We need the frame of a small two-finger gripper, 300 a year, for dry rooms. Heights are from the linkage's mid-plane, which holds the wrist's axis (X = 0).

- Gear axes: X ±10, Y 0; tip radius 11. The right gear's hub, from -5.85 to +3.5, turns on a 4 x 16 pin and enters sideways.
- The left gear's 16 mm spigot reaches down to a servo, 34 x 20, top at -11. Its output is 9.5 from the left end; four M2 holes lie on 30 x 16.
- Link pivots: X ±6.5, Y 21; 4 mm pins in forks of 9 mm gap.
- Wrist socket: mouth at Y -17, bore 12.1 x 18, steel floor, slot below 4.2 wide. A 12 x 5 magnet with M4 x 8 stud holds the frame there.

A knock of 25 N can act 109 mm ahead of the mouth. The servo's three-core lead must not be pulled from its plug.

One piece keeps every axis in one datum. At 300 a year I print it in tough resin, then drill pivots and servo holes in one jig, which sets the gears' centres.

The servo sits in a 4 mm deep pocket under a 5 mm floor, held by four sunk screws. A 16.6 mm hole passes the spigot. A 3.2 mm bridge holds the right gear's pin above and the floor holds it below, with the side left open for the gear. An 8.4 mm tongue carries both link pivots with 0.3 mm of play on each side.

The stem is 11.8 mm across, so it slides in as printed; the knock gives 25 · 109 / 161 = 17 MPa there. A gusset between the gears braces its 2.5 mm rear wall. A 4 mm key stops roll. Resin can't be melted round a threaded insert, so a hexagonal pocket takes a bonded M4 standoff for the stud. The lead is tied to a post under the rear edge.

The part in build123d (millimetres):

```python
"""Body. Z = 0 is the servo's underside, 34 below the linkage's mid-plane."""

from math import radians, tan
from build123d import *

GEAR_MODULE, GEAR_TEETH = 1, 20
PITCH_R = GEAR_MODULE * GEAR_TEETH / 2
PIVOT_A = (PITCH_R, 0)
PIVOT_D = (6.5, 21)
LEVEL = 34  # middle plane of the linkage and axis of the stem
EDGE_R = 1  # rounding of the printed edges
SIDE_PLAY = 0.3  # on each side of a tongue in its fork
PIN_D, PIN_L, PIN_CHAMFER, PIN_PROUD = 4, 16, 0.4, 0.5
PIN_BORE = 4.1  # a bond line of 0.05 in the cheeks, and 0.1 of play in the tongue
DRILL_POINT, VENT_D = 118, 1.5  # the vent takes the lower cheek's adhesive, and a punch to drive the pin out
LEAD_IN = 0.3
SERVO_L, SERVO_W, SERVO_H = 34, 20, 23
SERVO_NOSE = 9.5  # output axis to the near end
SERVO_MID = SERVO_L / 2 - SERVO_NOSE
SERVO_CORNER = 1.2
SERVO_HOLES = (30, 16)
TIE_X, TIE_Z = 5.5, 15.5
TIE_POST_D, TIE_FLAT, TIE_FOOT_H = 4.6, 1.3, 1.5  # the tie presses the cores on the post's flat, so far from its axis, and the foot keeps the tie on
TIE_W = 2.5
TIE_T = 1
HEAD_H = 2
SCREW_HOLE, HEAD_HOLE = 2.1, 4.1  # drilled in the pivots' jig: the gears' centres come within 0.15, and the teeth run free to 0.2
CRADLE_X, CRADLE_W, CRADLE_R = (-22, 20), 30, 2.5
CRADLE_FLOOR, CRADLE_SKIRT = 5, 4
CRADLE_PLAY = 0.1  # round the servo
CRADLE_TOP = SERVO_H + CRADLE_FLOOR
HORN_HOLE = 16.6
BRIDGE_TOP, BRIDGE_T = 41, 3.2
REAR_WALL_W, REAR_WALL_Y = 15.4, -12.5
FRONT_WALL_W, FRONT_WALL_Y, FRONT_WALL_BEVEL = 22.6, 12, 1.8
BAY_CROWN, BAY_ARC_R, BAY_CORNER_R = 4.3, 35, 4.5  # the bridge's edge round the drive gear
BRIDGE_EDGE, WALL_CORNER_R, WALL_FOOT_R = 8.6, 1.2, 1
LUG_END, LUG_W, LUG_ROOT_R = 15, 9, 4
TONGUE_END, TONGUE_R = 26.5, 5
GEAR_ROOM_R = 11.6  # round each gear
GUSSET_TOP, GUSSET_TOE = 39.5, -5.5  # between the gears, it braces the rear wall on the cradle
WRIST_BORE, STEM_PLAY = 12.1, 0.3  # the wrist socket's bore, in which the stem slides as printed, behind the magnet
STEM_D, STEM_L, STEM_END_R = WRIST_BORE - STEM_PLAY, 15, 0.4
STEM_ROOT_W, STEM_ROOT_L, STEM_ROOT_SUNK = 0.9, 1.6, 0.1  # the blend, which ends just inside the rear wall
STEM_KEY_W, STEM_KEY_L, STEM_KEY_R, STEM_KEY_LEAD = 4, 10, 10, 1  # under the stem, out to that radius
INSERT_AF = 7
INSERT_L = 10
BOND_LINE = 0.1  # round the insert
CHEEK_GAP = 9
TONGUE_T = CHEEK_GAP - 2 * SIDE_PLAY
SERVO_SCREWS = [(SERVO_MID + i * SERVO_HOLES[0] / 2, j * SERVO_HOLES[1] / 2) for i in (-1, 1) for j in (-1, 1)]
CRADLE_SCREWS = [(x - PITCH_R, y) for x, y in SERVO_SCREWS]
TIE_Y = TIE_FLAT - CRADLE_W / 2
ON_STEM = Location((0, -CRADLE_W / 2, LEVEL), (90, 0, 0))
POINT_SLOPE = tan(radians(90 - DRILL_POINT / 2))
PIN_REACH = PIN_L - PIN_PROUD - (PIN_BORE / 2 - PIN_D / 2 + PIN_CHAMFER) * POINT_SLOPE  # depth of the full bore, at which the pin's end meets the drill's point


def near(shapes, *points):
    """Of a sketch's corners, the one nearest to each point."""
    return [shapes.sort_by_distance((*p, 0))[0] for p in points]


def rims(part):
    """The edges round the top and the bottom face."""
    layers = part.edges().group_by(Axis.Z)
    return layers[0] + layers[-1]


def slab(outline, low, high, edge=EDGE_R):
    """An outline extruded between two heights, with rounded edges."""
    with BuildPart() as plate:
        with BuildSketch(Plane.XY.offset(low)):
            add(outline)
        extrude(amount=high - low)
        fillet(rims(plate), edge)
    return plate.part


def pin_bore(d, low, high):
    """A bore along Z, with a lead-in at both mouths."""
    r, c = d / 2, LEAD_IN
    with BuildPart() as bore:
        with BuildSketch(Plane.XZ):
            Polygon((0, low), (r + c, low), (r, low + c), (r, high - c), (r + c, high), (0, high), align=None)
        revolve(axis=Axis.Z)
    return bore.part


def fork_bore(top, gap_top, gap_low, bottom):
    """The bore through a fork's two cheeks. It ends in the drill's point, on which the pin stops, and a vent runs on from there."""
    r, c, end = PIN_BORE / 2, LEAD_IN, top - PIN_REACH
    with BuildPart() as bore:
        with BuildSketch(Plane.XZ):
            Polygon((0, bottom), (VENT_D / 2, bottom), (VENT_D / 2, end - (r - VENT_D / 2) * POINT_SLOPE), (r, end), (r, gap_low - c), (r + c, gap_low), (0, gap_low), align=None)
        revolve(axis=Axis.Z)
        add(pin_bore(PIN_BORE, gap_top, top))
    return bore.part


def stem():
    """The stem with its root blend, its key and the insert's pocket; z = 0 is the body's rear face, and -y is down."""
    r = STEM_D / 2
    toe = (r + STEM_ROOT_W, -STEM_ROOT_SUNK)
    with BuildPart() as shank:
        with BuildSketch(Plane.XZ) as section:
            with BuildLine():
                Polyline(toe, (toe[0], -EDGE_R), (0, -EDGE_R), (0, STEM_L), (r, STEM_L), (r, STEM_ROOT_L))
                TangentArc((r, STEM_ROOT_L), toe, tangent=(0, -1))
            make_face()
            fillet(near(section.vertices(), (r, STEM_L)), STEM_END_R)
        revolve(axis=Axis.Z)
        with BuildPart() as key:
            Box(STEM_KEY_W, STEM_KEY_R, STEM_KEY_L, align=(Align.CENTER, Align.MAX, Align.MIN))
            chamfer(key.edges().group_by(Axis.Z)[-1], STEM_KEY_LEAD)
        with BuildSketch(Plane.XY.offset(STEM_L)):
            RegularPolygon(INSERT_AF / 2 + BOND_LINE, 6, major_radius=False, rotation=30)
        extrude(amount=-INSERT_L, mode=Mode.SUBTRACT)
        chamfer(shank.faces().sort_by(Axis.Z)[-1].inner_wires()[0].edges(), LEAD_IN)
    return shank.part


def tie_post():
    """The lead's post with its foot, under the cradle's rear skirt; its flat is flush with the skirt's face."""
    foot = TIE_Z - TIE_W / 2 - SIDE_PLAY
    with BuildPart() as post:
        with Locations((TIE_X, TIE_Y, foot)):
            Cylinder(TIE_POST_D / 2, SERVO_H - foot, align=(Align.CENTER, Align.CENTER, Align.MIN))
            Cylinder(TIE_POST_D / 2 + TIE_T, TIE_FOOT_H, align=(Align.CENTER, Align.CENTER, Align.MAX))
        split(bisect_by=Plane.XZ.offset(CRADLE_W / 2), keep=Keep.BOTTOM)
    return post.part


rear, front, lug = -CRADLE_W / 2, CRADLE_W / 2, LUG_W / 2
with BuildSketch() as cradle:
    with Locations((sum(CRADLE_X) / 2, 0)):
        RectangleRounded(CRADLE_X[1] - CRADLE_X[0], CRADLE_W, CRADLE_R)
with BuildSketch() as bridge:
    Polygon((-REAR_WALL_W / 2, rear), (REAR_WALL_W / 2, rear), (REAR_WALL_W / 2, -lug), (LUG_END, -lug), (LUG_END, lug), (BRIDGE_EDGE, lug),
            (BRIDGE_EDGE, FRONT_WALL_Y), (FRONT_WALL_W / 2, FRONT_WALL_Y), (FRONT_WALL_W / 2, front), (-FRONT_WALL_W / 2, front),
            (-FRONT_WALL_W / 2, FRONT_WALL_Y), (-REAR_WALL_W / 2, REAR_WALL_Y), align=None)
    with BuildSketch(mode=Mode.SUBTRACT) as gear_bay:
        with Locations((BAY_CROWN - BAY_ARC_R, 0)):
            Circle(BAY_ARC_R)
        with Locations((0, REAR_WALL_Y)):
            Rectangle(2 * BAY_ARC_R, FRONT_WALL_Y - REAR_WALL_Y, align=(Align.CENTER, Align.MIN), mode=Mode.INTERSECT)
        fillet(near(gear_bay.vertices(), (BAY_CROWN, REAR_WALL_Y), (BAY_CROWN, FRONT_WALL_Y)), BAY_CORNER_R)
    fillet(near(bridge.vertices(), (REAR_WALL_W / 2, -lug), (BRIDGE_EDGE, lug)), LUG_ROOT_R)
    corners = [(LUG_END, -lug), (LUG_END, lug)] + [(side * FRONT_WALL_W / 2, y) for side in (-1, 1) for y in (FRONT_WALL_Y, front)]
    fillet(near(bridge.vertices(), *corners), WALL_CORNER_R)
with BuildSketch() as tongue:
    with Locations((0, front - FRONT_WALL_BEVEL)):
        Rectangle(FRONT_WALL_W, TONGUE_END - front + FRONT_WALL_BEVEL, align=(Align.CENTER, Align.MIN))
    fillet(tongue.vertices().group_by(Axis.Y)[-1], TONGUE_R)
with BuildPart() as tower:
    # Two cross walls, and the bridge over the follower's gear
    with BuildSketch(Plane.XY.offset(CRADLE_TOP - 2 * EDGE_R)):
        add(bridge.sketch)
    extrude(amount=BRIDGE_TOP - CRADLE_TOP + 2 * EDGE_R)
    wall_ends = tower.edges().filter_by(Axis.Z).filter_by(lambda e: e.center().Y <= REAR_WALL_Y and abs(e.center().X) > STEM_D / 2)
    fillet(tower.edges().group_by(Axis.Z)[-1] + wall_ends, EDGE_R)
    # Gusset in front of the rear wall, and the room for both gears
    with BuildSketch(Plane.YZ):
        Polygon((REAR_WALL_Y, CRADLE_TOP), (GUSSET_TOE, CRADLE_TOP), (REAR_WALL_Y, GUSSET_TOP), align=None)
    extrude(amount=REAR_WALL_W / 2 - WALL_CORNER_R, both=True)
    with Locations((PITCH_R, 0, CRADLE_TOP), (-PITCH_R, 0, CRADLE_TOP)):
        Cylinder(GEAR_ROOM_R, BRIDGE_TOP - BRIDGE_T - CRADLE_TOP, align=(Align.CENTER, Align.CENTER, Align.MIN), mode=Mode.SUBTRACT)
    # The front wall's bevel, which runs out round the bay's corner and goes on beyond the bridge
    with BuildSketch(Plane.XY.offset(BRIDGE_TOP - FRONT_WALL_BEVEL - EDGE_R)):
        with Locations((BAY_CROWN - EDGE_R, FRONT_WALL_Y - EDGE_R)):
            RectangleRounded(FRONT_WALL_W, FRONT_WALL_Y, BAY_CORNER_R, align=(Align.MAX, Align.MAX))
        with Locations((BRIDGE_EDGE, FRONT_WALL_Y - EDGE_R)):
            Rectangle(LUG_W, lug, align=(Align.MIN, Align.MAX))
    extrude(amount=LUG_W, dir=(0, 1, 1), mode=Mode.SUBTRACT)
with BuildPart() as feet:
    # The cradle's rounded edge sweeps up into both flanks of the rear wall
    with BuildSketch(Plane.XZ.offset(-rear)) as flanks:
        with Locations((0, CRADLE_TOP)):
            Rectangle(REAR_WALL_W + 4 * WALL_FOOT_R, 2 * EDGE_R, align=(Align.CENTER, Align.MAX))
            Rectangle(REAR_WALL_W, 2 * WALL_FOOT_R, align=(Align.CENTER, Align.MIN))
        fillet(near(flanks.vertices(), (-REAR_WALL_W / 2, CRADLE_TOP), (REAR_WALL_W / 2, CRADLE_TOP)), WALL_FOOT_R)
    extrude(amount=rear - REAR_WALL_Y)
    fillet(feet.edges().filter_by(Plane.XZ).filter_by_position(Axis.Z, CRADLE_TOP, CRADLE_TOP + 1.5 * WALL_FOOT_R), EDGE_R)
with BuildPart() as body:
    add(slab(cradle.sketch, SERVO_H - CRADLE_SKIRT, CRADLE_TOP))
    add([tower.part, feet.part, tie_post()])
    add(slab(tongue.sketch, LEVEL - TONGUE_T / 2, LEVEL + TONGUE_T / 2, LEAD_IN))
    with Locations(ON_STEM):
        add(stem())
    # Pocket that locates the servo
    with BuildSketch(Plane.XY.offset(SERVO_H)):
        with Locations((SERVO_MID - PITCH_R, 0)):
            RectangleRounded(SERVO_L + 2 * CRADLE_PLAY, SERVO_W + 2 * CRADLE_PLAY, SERVO_CORNER)
    extrude(amount=-CRADLE_SKIRT, mode=Mode.SUBTRACT)
    underside = body.faces().filter_by(Plane.XY).filter_by_position(Axis.Z, TIE_Z, SERVO_H - 1).sort_by(SortBy.AREA)[-1]
    chamfer(underside.inner_wires().sort_by(SortBy.LENGTH)[-1].edges(), LEAD_IN)
    with Locations((-PITCH_R, 0)):
        add(pin_bore(HORN_HOLE, SERVO_H, CRADLE_TOP), mode=Mode.SUBTRACT)
    with Locations(*[(x, y, CRADLE_TOP) for x, y in CRADLE_SCREWS]):
        Cylinder(HEAD_HOLE / 2, HEAD_H, align=(Align.CENTER, Align.CENTER, Align.MAX), mode=Mode.SUBTRACT)
        Cylinder(SCREW_HOLE / 2, CRADLE_FLOOR, align=(Align.CENTER, Align.CENTER, Align.MAX), mode=Mode.SUBTRACT)
    # Pivots
    with Locations(PIVOT_A):
        add(fork_bore(BRIDGE_TOP, BRIDGE_TOP - BRIDGE_T, CRADLE_TOP, SERVO_H), mode=Mode.SUBTRACT)
    with Locations(PIVOT_D, (-PIVOT_D[0], PIVOT_D[1])):
        add(pin_bore(PIN_BORE, LEVEL - TONGUE_T / 2, LEVEL + TONGUE_T / 2), mode=Mode.SUBTRACT)

result = body.part
```
